People in cleanroom gloves pull an air shower's door open by this handle, and sometimes tug at it while the door is locked.

- It stands upright on two round feet, 280 mm apart between centres. Each foot has a rim 26 mm in diameter and 3 mm thick on the door's face, and a peg 14.7 mm in diameter that ends 18 mm from the face.
- The handle fits over the pegs and is welded to the feet.
- Worst load: 300 N straight away from the door, at mid-grip.
- A gloved hand must pass behind it.
- Wiped daily with isopropanol, so no crevices or sharp edges.
- 800 a year.

I bend the handle from one length of stainless tube, so grip and legs have no joint to trap dirt, and 304 needs no paint that gloves would wear off.

The tube is 22 mm across, a comfortable grip, with a 3.5 mm wall. Its 15 mm bore slips over the 14.7 mm pegs. The grip's centre line stands 63 mm off the door, which leaves 52 mm for the hand. The bends have a 35 mm radius, so 210 mm of straight grip remains. Each leg is straight until 28 mm from the door, and the peg ends well before the bend.

Treated as a beam on its two feet, the grip sees 300 × 280/4 = 21 000 N mm. The tube's section modulus is 820 mm³, so the stress is 26 MPa. The thick wall also helps the tube keep its round shape in bends this tight.

CAD program (CadQuery, mm):

```python
"""Outer handle."""

import cadquery as cq

HANDLE_L = 280
HANDLE_D = 22
HANDLE_R = 35
HANDLE_WALL = 3.5
HANDLE_OUT = 63
ROSE_T = 3


def handle_tube():
    path = (
        cq.Workplane("YZ")
        .moveTo(-HANDLE_L / 2, ROSE_T)
        .lineTo(-HANDLE_L / 2, HANDLE_OUT - HANDLE_R)
        .tangentArcPoint((-HANDLE_L / 2 + HANDLE_R, HANDLE_OUT), relative=False)
        .lineTo(HANDLE_L / 2 - HANDLE_R, HANDLE_OUT)
        .tangentArcPoint((HANDLE_L / 2, HANDLE_OUT - HANDLE_R), relative=False)
        .lineTo(HANDLE_L / 2, ROSE_T)
    )
    return (
        cq.Workplane("XY", origin=(0, -HANDLE_L / 2, ROSE_T))
        .circle(HANDLE_D / 2)
        .circle(HANDLE_D / 2 - HANDLE_WALL)
        .sweep(path)
    )


result = handle_tube()
```
